This wheel turns above a servo's motor, on the same axis as the motor pinion. A fixed bridge over that pinion stands in its middle: 6.6 mm across, with the top of its bush at z = 5.1 mm. Datum z = 0 is the bridge's foot.

The driver is a 12-tooth pinion, module 0.3, 20°, shift +0.45, at 9.0 mm centres, with free teeth from z = 1.1 to 3.2. Below z = 1.1 lies another wheel. From z = 3.3 upward, a pinion 6.8 mm across turns on the driver's axis, and from z = 7.8 a large wheel does.

Your wheel must drive a hardened 11-tooth, module 0.3 pinion above the bridge. That pinion's end is topped to 3.7 mm over 2 mm, starts at z = 5.25, and presses in from above. It turns in its own bearings and carries your wheel.

Torque: up to 0.34 N·m at stall. Ratio from the driver: 4:1. Build 50,000 a year.

The teeth are needed low down and the hub high up, with a fixed bridge between, so the wheel becomes a cup. Its 7.2 mm bore clears the bridge by 0.3 mm all round, and its floor passes 0.15 mm above the top.

Forty-eight teeth give 4:1 and fit the 9.0 mm centres. They occupy z = 1.6 to 2.8, below the pinion that starts at 3.3, which a 14.7 mm wheel would hit. Above the teeth, the cup narrows to 9.6 mm. That pinion comes within 9.0 - 3.4 = 5.6 mm of this axis, and the cup reaches 4.8. Its wall is 1.2 mm.

The hub is 2 mm thick, with a broached toothed hole that is 0.01 mm tight on the pinion's topped teeth.

The part is turned from 16MnCr5 bar and hobbed. Only the outer teeth are case-hardened. The hub stays soft, so it yields to the hard pinion as that is pressed in.

The part in CadQuery (millimetres):

```python
"""Second wheel. Z points up as in the brief, but the bridge's foot, the brief's z = 0, is at z = 5.1 here."""

import math
import cadquery as cq


class Gear:
    def __init__(self, module, teeth, shift, topping, thinning):  # shift and topping in modules, thinning in mm
        self.module = module
        self.teeth = teeth
        self.shift = shift
        self.topping = topping
        self.thinning = thinning


PRESSURE_ANGLE = 20
SHIFT, TOPPING = 0.45, 0.15  # pinions are shifted out and topped to a land of 0.35 to 0.5 modules; wheels are shifted in
FAST_THINNING = 0.03
WHEEL_2 = Gear(0.3, 48, -SHIFT, 0, FAST_THINNING)
PINION_2 = Gear(0.3, 11, SHIFT, TOPPING, FAST_THINNING)
WHEEL_2_Z = (6.7, 7.9)
HUB_2_Z = (10.35, 12.35)
HUB_2_D, CUP_2_D = 9.6, 7.2
SPIGOT_2_D, SPIGOT_2_PILOT = 3.7, 3.2
SPIGOT_PRESS = 0.01


def level(z):
    return cq.Workplane("XY", origin=(0, 0, z))


def polar(r, angle):
    return r * math.cos(angle), r * math.sin(angle)


def tip_d(gear):
    return gear.module * (gear.teeth + 2 + 2 * (gear.shift - gear.topping))


def root_d(gear):
    return gear.module * (gear.teeth - 2.5 + 2 * gear.shift)


def flank(gear, tip):
    """Radius and half angle of a tooth at five steps up its involute, from where its root fillet ends."""
    module, teeth, alpha = gear.module, gear.teeth, math.radians(PRESSURE_ANGLE)
    base = module * teeth / 2 * math.cos(alpha)
    half = (module * (math.pi / 2 + 2 * gear.shift * math.tan(alpha)) - gear.thinning) / (module * teeth) + math.tan(alpha) - alpha
    low, high = (math.sqrt(max((d / 2 / base) ** 2 - 1, 0)) for d in (root_d(gear) + module, tip))
    rolls = [low + (high - low) * k / 4 for k in range(5)]
    return [(base * math.hypot(1, t), half - t + math.atan(t)) for t in rolls]


def toothed(workplane, gear, tip):
    """Draws the outline of a spur gear with fully rounded roots, with a tooth on +X."""
    steps, root, pitch = flank(gear, tip), root_d(gear) / 2, 2 * math.pi / gear.teeth
    (start, foot), top = steps[0], steps[-1][0]
    outline = workplane.moveTo(*polar(start, -foot))
    for a in (k * pitch for k in range(gear.teeth)):
        rise = [polar(r, a - half) for r, half in steps]
        fall = [polar(r, a + half) for r, half in steps]
        outline = (
            outline.threePointArc(rise[1], rise[2])
            .threePointArc(rise[3], rise[4])
            .threePointArc(polar(top, a), fall[4])
            .threePointArc(fall[3], fall[2])
            .threePointArc(fall[1], fall[0])
            .threePointArc(polar(root, a + pitch / 2), polar(start, a + pitch - foot))
        )
    return outline.close()


def tooth_gaps(gear, span):
    """The tooth gaps to take out of the blank between two heights."""
    tip = tip_d(gear) + 0.1 * gear.module
    return toothed(level(span[0]).circle(tip / 2 + 0.5), gear, tip).extrude(span[1] - span[0])


def turned(profile):
    """Revolves a list of (diameter, z) about Z."""
    return cq.Workplane("XZ").polyline([(d / 2, z) for d, z in profile]).close().revolve(360, (0, 0, 0), (0, 1, 0))


(low, high), (web, top), tip = WHEEL_2_Z, HUB_2_Z, tip_d(WHEEL_2)
wheel = turned([
    (CUP_2_D, low), (tip, low), (tip, high), (HUB_2_D, high), (HUB_2_D, top - 0.3), (HUB_2_D - 0.6, top),
    (SPIGOT_2_PILOT + 0.4, top), (SPIGOT_2_PILOT, top - 0.2), (SPIGOT_2_PILOT, web), (CUP_2_D, web),
])
wheel = wheel.cut(tooth_gaps(WHEEL_2, WHEEL_2_Z))

# The broached hole that grips a pinion's topped teeth
wheel = wheel.cut(toothed(level(web), PINION_2, SPIGOT_2_D - SPIGOT_PRESS).extrude(top - web))

result = wheel
```
